The back of a bench-top laboratory machine has to be closed between two side covers 402 mm apart, against upright flanges of the base and the deck, which reach from 0 to 24 mm and from 276 to 300 mm above the base's underside; the deck's top bend takes up the last 4 mm. Each flange holds three M4 clinch nuts, at the machine's centre line and 150 mm to either side, 17 mm up in the base's and 285 mm up in the deck's. Seen from the machine's front, and measured from its centre line and the base's underside, a snap-in mains inlet sits 170 mm to the right and 70 mm up, with a cut-out 27.5 mm wide and 47.5 mm high and snaps that grip 1.8 mm at most, paint included, and a drain hose leaves 95 mm to the left and 175 mm up through a grommet for a 16 mm hole. The panel must be earthed, by a lead from the inlet that ends in an M4 ring. It must come off for work on the cooling pipes, no opening may admit a 2.5 mm wire, and 300 are needed a year.

This is a flat closing plate, so I cut it by laser from steel sheet and powder-coat it. The inlet's snaps set the thickness: 1.5 mm leaves 0.3 mm for paint, while 2 mm would not snap in.

The plate is 401 mm wide, which leaves 0.5 mm to each side cover. It is 296 mm high and so ends where the deck's bend begins, lying flat on both flanges. The corners have a radius of 2 mm.

Six 4.5 mm holes take M4 screws, three on each flange, at the centre line and 150 mm to either side. The rows lie 17 and 285 mm up, on the flat of the flanges. With screws from outside the panel comes off for pipe work.

The only other openings are the inlet's cut-out and the 16 mm hole, and both are filled by what they carry. I put no vents here.

Paint can insulate the panel from its screws and flanges, so these don't count as its earth. An M4 stud for the inlet's earth lead must be welded to the inner face, 110 mm to the right and 45 mm up, and masked when the panel is painted. The model shows the plate without this stud.

The model, in CadQuery:

```python
"""Rear panel. x = 0 is the machine's centre line, with +X to the right as seen from the front.
z = 0 lies 20 mm (FOOT_H) below the base's underside; the outer face is on y = 0."""

import cadquery as cq

CLEAR = {3: 3.4, 4: 4.5, 5: 5.5, 6: 6.6}
WIDTH = 405
FOOT_H = 20
SKIN = 1.5
FRAME_T = 2
INNER = WIDTH / 2 - SKIN
DECK_Z = 320
COVER_TOP = DECK_Z - 2 * FRAME_T
SCREW_ROWS = (FOOT_H + 17, DECK_Z - 15)
REAR_SCREWS_X = (-150, 0, 150)
DRAIN_AT = (-95, 195)
GROMMET_HOLE = 16
INLET_AT = (170, 90)
INLET_CUT = (27.5, 47.5)

panel = (
    cq.Workplane("XZ")
    .moveTo(0, (FOOT_H + COVER_TOP) / 2)
    .rect(2 * INNER - 1, COVER_TOP - FOOT_H)
    .extrude(SKIN)
    .edges("|Y")
    .fillet(2)
    .copyWorkplane(cq.Workplane("XZ"))
    .pushPoints([(x, z) for x in REAR_SCREWS_X for z in SCREW_ROWS])
    .circle(CLEAR[4] / 2)
    .cutThruAll()
    .pushPoints([INLET_AT])
    .rect(*INLET_CUT)
    .cutThruAll()
    .pushPoints([DRAIN_AT])
    .circle(GROMMET_HOLE / 2)
    .cutThruAll()
)

result = panel
```
